- What it does: gives a wet, gloved hand a hold on a webbing handle. A bottle carrier has two such handles, one to carry and one to pour.
- Quantity: 6,000 a year, two per carrier.
- Strap: woven polypropylene, heat-set against shrinking in steam, 20 mm wide, 1.5 mm thick, running right through the grip on an arc of 100 mm radius. The datum is the middle of its centre line.
- Hand: 100 mm across the knuckles.
- Load: 65 N in daily use, 300 N for a minute in the proof test. The strap carries it; the grip must not slide along.
- Room: on the carrying handle a bottle cap lies 52 mm below the datum, and the fingers need 35 of that. Along the strap there is room for 140 mm.
- Environment: steam at 121 °C, washing, 70 % ethanol.

I injection mould the grip straight round the webbing, so it fuses to the tape and needs no fastening. The material is a steam-proof TPE, EPDM rubber in polypropylene, as the tape is polypropylene too. A rubber that cures hot could melt the tape.

It spans 120 mm in a straight line, enough for the 100 mm hand. The section swells from 25 x 6 mm at the ends to 28 x 15 mm in the middle. That leaves 2.5 mm of cover beside the strap at its ends. In the middle, over the cap, it reaches 8.4 mm below the datum with its studs, within the 17 mm allowed.

Nine shallow grooves cross the back, 1.8 mm deep. Studs 0.9 mm high cover the middle of the underside, where the fingers pull.

Loose webbing would drift in the melt. Five pairs of pins from each mould half pinch it on its arc, and they leave 2 mm holes. Those on the back come out in the grooves, and studs that would touch a hole are left out. The ends are cut square along the mould's pull.

The part in build123d (millimetres):

```python
"""Grip."""

from math import cos, degrees, hypot, radians, sin
from build123d import *

WEB = 1.5
STRAP_W = 20
GRIP_R, GRIP_ANGLE = 100, 37  # half of the arc
GRIP_W, GRIP_T = (25, 28), (6, 15)  # at the ends, in the middle
RIBS, RIB_PITCH = 8, 6.5  # degrees
GROOVE_DEEP, GROOVE_R, GROOVE_CROWN = 1.8, 5, 40
STUD_ROWS, STUDS_ACROSS, STUD_PITCH, STUD_R, STUD_HIGH = 17, 5, 4, 1.6, 0.9
PIN_D, PIN_SPAN = 2, 12  # holes of the mould's pins, which pinch the webbing at every second groove


def grip_size(angle):
    """Width and thickness of the grip, so many degrees from its middle."""
    swell = cos(radians(90 * angle / GRIP_ANGLE))
    return [end + (middle - end) * swell for end, middle in (GRIP_W, GRIP_T)]


def on_grip(angle, face=0, out=0):
    """A place on the strap's centre line (face 0), the grip's back (1) or its underside (-1)."""
    return Pos(Z=-GRIP_R) * Rot(Y=angle) * Pos(Z=GRIP_R + face * (grip_size(angle)[1] / 2 + out))


def gripped_strap():
    """The length of webbing that lies in the grip, and a little more."""
    with BuildPart() as strap:
        with BuildSketch(Plane(on_grip(-GRIP_ANGLE - 1) * Plane.YZ.location)):
            Rectangle(STRAP_W, WEB)
        revolve(axis=Axis((0, 0, -GRIP_R), (0, 1, 0)), revolution_arc=2 * GRIP_ANGLE + 2)
    return strap.part


grooves = [(k - RIBS / 2) * RIB_PITCH for k in range(RIBS + 1)]
rows = [(degrees((k - STUD_ROWS // 2) * STUD_PITCH / GRIP_R), STUDS_ACROSS - k % 2) for k in range(STUD_ROWS)]
studs = [on_grip(angle, -1, STUD_HIGH - STUD_R) * Pos(Y=(k - (count - 1) / 2) * STUD_PITCH) for angle, count in rows for k in range(count)]
pins = [on_grip(angle).position + (0, side * PIN_SPAN / 2, 0) for angle in grooves[::2] for side in (-1, 1)]
studs = [stud for stud in studs if all(hypot(stud.position.X - pin.X, stud.position.Y - pin.Y) > STUD_R + PIN_D / 2 for pin in pins)]
with BuildPart() as grip:
    for angle in (k * (GRIP_ANGLE + 2) / 4 for k in range(-4, 5)):
        wide, thick = grip_size(angle)
        with BuildSketch(Plane(on_grip(angle) * Plane.YZ.location)):
            RectangleRounded(wide, thick, 0.4 * thick)
    loft()
    Box(2 * GRIP_R * sin(radians(GRIP_ANGLE)), GRIP_R, GRIP_R, mode=Mode.INTERSECT)  # the ends lie along the mould's pull
    with Locations([on_grip(angle, 1, GROOVE_R - GROOVE_DEEP - GROOVE_CROWN) for angle in grooves]):
        Torus(GROOVE_CROWN, GROOVE_R, rotation=(0, 90, 0), mode=Mode.SUBTRACT)
    with Locations(studs):
        Sphere(STUD_R, rotation=(0, -90, 0))
    with Locations(pins):
        Cylinder(PIN_D / 2, 2 * GRIP_T[1], mode=Mode.SUBTRACT)
    add(gripped_strap(), mode=Mode.SUBTRACT)

result = grip.part
```
